When a small electric push rod pushes, up to 184 N comes back along its screw, and this piece holds the screw's bearings against it. It works in an M10 × 0.5 thread in an aluminium bore, cut with a 9.5 mm minor diameter and interrupted by a slot 5.8 mm wide, and bears on the rear bearing's outer ring, 8 mm outside with 0.2 mm chamfers and 6.6 mm inside. Behind the bearing face, a hexagon nut 4 mm across flats turns with the screw up to 1.7 mm, a gear unit rests on this piece at 1.8 mm, and the screw's tail sticks out to 3.2 mm in the middle of the only way in for a tool, a 10.1 mm bore from the rear; 3,000 are needed a year, indoors.

The space is a ring: thread outside, a turning nut inside, 1.8 mm long. It is turned and threaded in 303 stainless, and the clamping face is ground so that it seats flat on the bearing.

The 6.8 mm bore clears the nut's 4.6 mm corners by 1.1 mm and keeps off the inner ring. It leaves a band from 6.8 to 7.6 mm bearing on the outer ring.

After the chamfers about 1.2 mm of thread engages, or 2.4 turns, and the slot takes a fifth of that. The flanks left are about 15 mm², so 184 N gives 12 MPa, low for aluminium.

The screw's tail blocks a plain driver, so the rear face has four slots, 1.5 mm wide and 0.6 mm deep, for a tube key that passes over the tail. Below them 1.2 mm of ring remains. The 0.3 mm chamfers start the fine thread.

CAD program (CadQuery, mm):

```python
"""Retainer."""

import cadquery as cq

LEAD_IN = 0.3
RETAINER_D = 10
LOCK_THREAD_L = 1.8
RING_LAND = 6.8
RETAINER_L = LOCK_THREAD_L
RETAINER_SLOT_W = 1.5
RETAINER_SLOT_DEPTH = 0.6


def washer(d, hole, t):
    return cq.Workplane("XY").circle(d / 2).circle(hole / 2).extrude(t)


part = (
    washer(RETAINER_D, RING_LAND, RETAINER_L)
    .faces(">Z")
    .edges()
    .chamfer(LEAD_IN)
    .faces("<Z")
    .edges(cq.selectors.RadiusNthSelector(-1))
    .chamfer(LEAD_IN)
)

# for a four-pronged tube key
slot = (
    cq.Workplane("XY", origin=(0, 0, RETAINER_L))
    .rect(RETAINER_D, RETAINER_SLOT_W)
    .extrude(-RETAINER_SLOT_DEPTH)
)

result = part.cut(slot).cut(slot.rotate((0, 0, 0), (0, 0, 1), 90))
```
